A 40 mm plastic conduit, smooth or corrugated, is pushed into a polypropylene socket with less than 60 N and must then hold a 100 N pull; the part that grips it sits on a tongue at the socket's mouth, is pushed on along the axis without tools, and ends up in damp concrete. Taking the floor of the 6.4 mm wide, 1 mm deep notch in the tongue's end as zero, the tongue is 1.2 mm thick there and 1.4 mm thick 7.4 mm further in, with 5.4 mm wide windows through it from 2.1 to 4.4 mm and from 7.0 to 9.3 mm. On its conduit side a bed 8.6 mm wide, narrowing to 8.06 mm, runs in to 24.8 mm, and 14 mm in, the conduit's surface lies 1.0 to 1.7 mm above that bed, depending on its size. We need 200,000 a year.

Going in easily and holding hard calls for a leaning edge on a soft spring. Stainless 301 strip, 0.4 mm thick, gives sharp points, spring and resistance to damp. It is pierced and lanced in a progressive die, then bent into a U with inside radii of at least 1.6 mm, four thicknesses.

The inner leg is an arch about 1 mm high, 8 mm wide, standing on the bed at both ends. Its barb leans inward and is notched to two points 2.4 mm above the bed, so, allowing for the conduit's curve, they reach about 0.6 to 1.3 mm into its outline. Flattened, it still stands 1.3 mm high; on the largest conduit the barb itself must bend, so push-in force needs a test.

Two 5 mm tangs lean toward the mouth and lock in the windows: 100 / (2 × 5 × 0.4) = 25 MPa on the plastic, on average. The outer leg bends in to pinch the tongue and flares out as a lead-in. Bent only to the shape in which it sits, the clip would have a gap of 1.37 mm between the bed's plane and the outer leg, on a tongue just as thick, so it would touch but not pinch. The program therefore draws it free, with the bow bent 4° further and the arch 2° further. That leaves a gap of 0.72 mm, which the tongue springs open by 0.65 mm. The pinch presses the arch back to about the heights given above. The 6 mm bow fits the notch, which stops sideways movement.

CAD program (CadQuery, mm):

```python
"""Conduit clip, drawn as it is when free, not as it sits on the tongue.

x runs inward from the floor of the tongue's notch, y toward the conduit; the bed is at y = 1.7,
and the free arch's foot reaches 0.5 below it.
DRAFT to SEAT_Y are in the socket's own coordinates and only give the tongue's thickness.
"""

from math import cos, radians, sin, tan
import cadquery as cq

DRAFT = 0.6
TUBE = 33.6
SOCKET_X = -54
TONGUE_X = -62.4
LAND_Y = 22.1
SEAT_Y = 23.6
CLIP_T, CLIP_W, BOW_R, BEND_R = 0.4, 6, 1.7, 1.6
PINCH_ANGLE, TAIL_ANGLE, TAIL_L = 17, 43, 3.4
PRELOAD, ARCH_PRELOAD = 4, 2  # degrees that the free bow and arch are bent further than they sit
LEG_X, LEG_W, RISE_L, RISE_ANGLE, CROWN_L, FALL_ANGLE, FOOT_L = 1, 8, 10, 6, 6, 7.5, 1.5
TANG_W, LANCE_GAP, SLIT = 5, 0.6, 0.03
TANGS, TANG_L = {4.6: 36, 9.5: 45}, 1.2  # root and angle of each
BARB_ROOT, BARB_W, BARB_L, BARB_ANGLE, BARB_NOTCH = 2, 4, 1.4, 30, 1.2  # notched to two points
SLOPE = tan(radians(DRAFT))
TONGUE_T = SEAT_Y + (SOCKET_X - TONGUE_X) * SLOPE - LAND_Y + (SOCKET_X + TUBE) * SLOPE
ARM_L = ((BOW_R + BEND_R + CLIP_T) * cos(radians(PINCH_ANGLE))
         + BOW_R - BEND_R - CLIP_T - TONGUE_T) / sin(radians(PINCH_ANGLE))
FALL_L = RISE_L * sin(radians(RISE_ANGLE)) / sin(radians(FALL_ANGLE))
BOW, BEND = BOW_R + CLIP_T / 2, BEND_R + CLIP_T / 2  # to the middle of the strip


def toward(angle):
    """Unit vector at an angle from +x."""
    return cq.Vector(cos(radians(angle)), sin(radians(angle)), 0)


def bend(radius, angle):
    """Length and turn of an arc."""
    return radius * radians(abs(angle)), angle


def step(point, heading, length, turn):
    """Point and heading at the end of a line (no turn) or an arc."""
    half = radians(turn) / 2
    chord = length * sin(half) / half if turn else length
    return point + toward(heading + turn / 2) * chord, heading + turn


def strip(start, heading, runs, width):
    """Bent strip whose middle follows runs of (length, turn)."""
    stations = [(start, heading)]
    for length, turn in runs:
        for _ in range(2):  # the middle of each run, then its end
            stations.append(step(*stations[-1], length / 2, turn / 2))
    left, right = (
        [(p + toward(a + side) * (CLIP_T / 2)).toTuple()[:2] for p, a in stations]
        for side in (90, -90)
    )
    right.reverse()
    turns = [turn for _, turn in runs]
    outline = cq.Workplane("XY").moveTo(*left[0])
    for points, side_turns in ((left, turns), (right, turns[::-1])):
        if points is right:
            outline = outline.lineTo(*right[0])
        for i, turn in enumerate(side_turns):
            middle, end = points[2 * i + 1], points[2 * i + 2]
            outline = outline.threePointArc(middle, end) if turn else outline.lineTo(*end)
    return outline.close().extrude(width / 2, both=True)


def lance(root, heading, angle, length, width=TANG_W):
    """A tang or barb, bent out of the clip's inner leg."""
    return strip(root, heading, [bend(BEND, angle), (length, 0)], width)


def opening(root, heading, length, width=TANG_W):
    """The hole that a tang or barb leaves in the inner leg."""
    return cq.Workplane(cq.Plane(root, toward(heading), (0, 0, 1))).box(
        length, 2 * BOW_R, width + 2 * SLIT, centered=(False, True, True)
    )


RISE = toward(RISE_ANGLE)
heel = toward(RISE_ANGLE + 90) * BOW

# bow and outer leg
clip = strip(
    heel + RISE * LEG_X,
    RISE_ANGLE + 180,
    [
        (LEG_X, 0),
        bend(BOW, 180 + PINCH_ANGLE - RISE_ANGLE + PRELOAD),
        (ARM_L, 0),
        bend(BEND, -PINCH_ANGLE - TAIL_ANGLE),
        (TAIL_L, 0),
    ],
    CLIP_W,
)

# arched inner leg
near, far = bend(BEND, -RISE_ANGLE - ARCH_PRELOAD), bend(BEND, -FALL_ANGLE)
clip = clip.union(
    strip(
        heel + RISE * LEG_X,
        RISE_ANGLE,
        [(RISE_L - LEG_X, 0), near, (CROWN_L, 0), far, (FALL_L, 0)],
        LEG_W,
    )
)

# the tangs lean toward the mouth; a conduit presses them deeper into their windows
for x, angle in TANGS.items():
    root = heel + RISE * x
    window_l = radians(angle) * BEND + TANG_L + LANCE_GAP
    clip = clip.cut(opening(root, RISE_ANGLE + 180, window_l))
    clip = clip.union(lance(root, RISE_ANGLE + 180, angle, TANG_L))

# the barb leans toward the stop; a pull draws its two points into the conduit
crown, along = step(heel + RISE * RISE_L, RISE_ANGLE, *near)
root = crown + toward(along) * BARB_ROOT
clip = clip.cut(opening(root, along, CROWN_L - BARB_ROOT + far[0] + FALL_L - FOOT_L, BARB_W))
clip = clip.union(lance(root, along, BARB_ANGLE, BARB_L, BARB_W))
knee, lean = step(root, along, *bend(BEND, BARB_ANGLE))
end = knee + toward(lean) * BARB_L
notch = (
    cq.Workplane(cq.Plane(end, toward(lean), toward(lean - 90)))
    .polyline([(0, -BARB_W / 2), (0, BARB_W / 2), (-BARB_NOTCH, 0)])
    .close()
    .extrude(CLIP_T, both=True)
)

result = clip.cut(notch)
```
